Ten spiked stars roll side by side on one still shaft in a lawn aerator. Each has a hub that lets it turn and sets its distance from the next star.

- Shaft: 17 mm, plated. Under load it bows 12 mm over its 997 mm span when the stars share 800 N evenly, and 19 mm when one middle star carries it all, and the star must still turn.
- Star: 2.5 mm steel plate with a 20.3 mm hole, fixed rigidly at the hub's mid-length.
- Pitch from star to star: 97.5 mm.
- One star may carry 800 N alone when it rides over a stone.
- Speed: 5 km/h on a 200 mm star.
- The owner oils it once a season without taking anything off the shaft.
- Wet soil and fertiliser.
- 100,000 a year, at very low cost.

With a hub as long as the pitch, the stack spaces itself and needs no collars. So each hub is a 97.5 mm length of S235 tube, 20 mm outside, with the star welded to its middle.

It runs directly on the shaft. Even 800 N gives a mean of only 800 / (17 × 97.5) = 0.5 MPa. On the bowed shaft the hub bears near its two ends, so the pressure there is many times higher and the bore will wear there first. The shaft's surface is rubbed at only 0.12 m/s, and oiled, so I accept that and leave out bushes, which would be needed by the hundred thousand.

Over one hub's length the shaft's bow is about 12 × (97.5 / 997)² = 0.1 mm under the shared load. With 800 N on one middle star, the bending moment in that hub is 400 × 450 = 180,000 N mm, and the bow there is 180,000 × 97.5² / (8 × 210,000 × 4,100) = 0.25 mm. The 17.6 mm bore leaves 0.6 mm, enough for that and some dirt. The tube starts with a 1.5 mm wall and is drilled out to 1.2 mm after welding, which removes the weld's shrinkage. Zinc follows.

A 3 mm oil hole through one wall, 36 mm from the end, lies beside the star, where an oil can reaches it.

CAD program (FreeCAD, mm):

```python
"""Star hub."""

import FreeCAD as App
import Part
from FreeCAD import Vector

STAR_PITCH = 97.5
SLEEVE_D = 20
SLEEVE_WALL = 1.2
OIL_HOLE, OIL_HOLE_Z = 3, 36  # beside the star, for a season's oil


def make_tube(d, wall, length):
    outer = Part.makeCylinder(d / 2, length)
    return outer.cut(Part.makeCylinder(d / 2 - wall, length))


oil_hole = Part.makeCylinder(
    OIL_HOLE / 2, SLEEVE_D, Vector(0, 0, OIL_HOLE_Z), Vector(1, 0, 0)
)

hub = make_tube(SLEEVE_D, SLEEVE_WALL, STAR_PITCH).cut(oil_hole)

result = hub
Part.show(result)
```
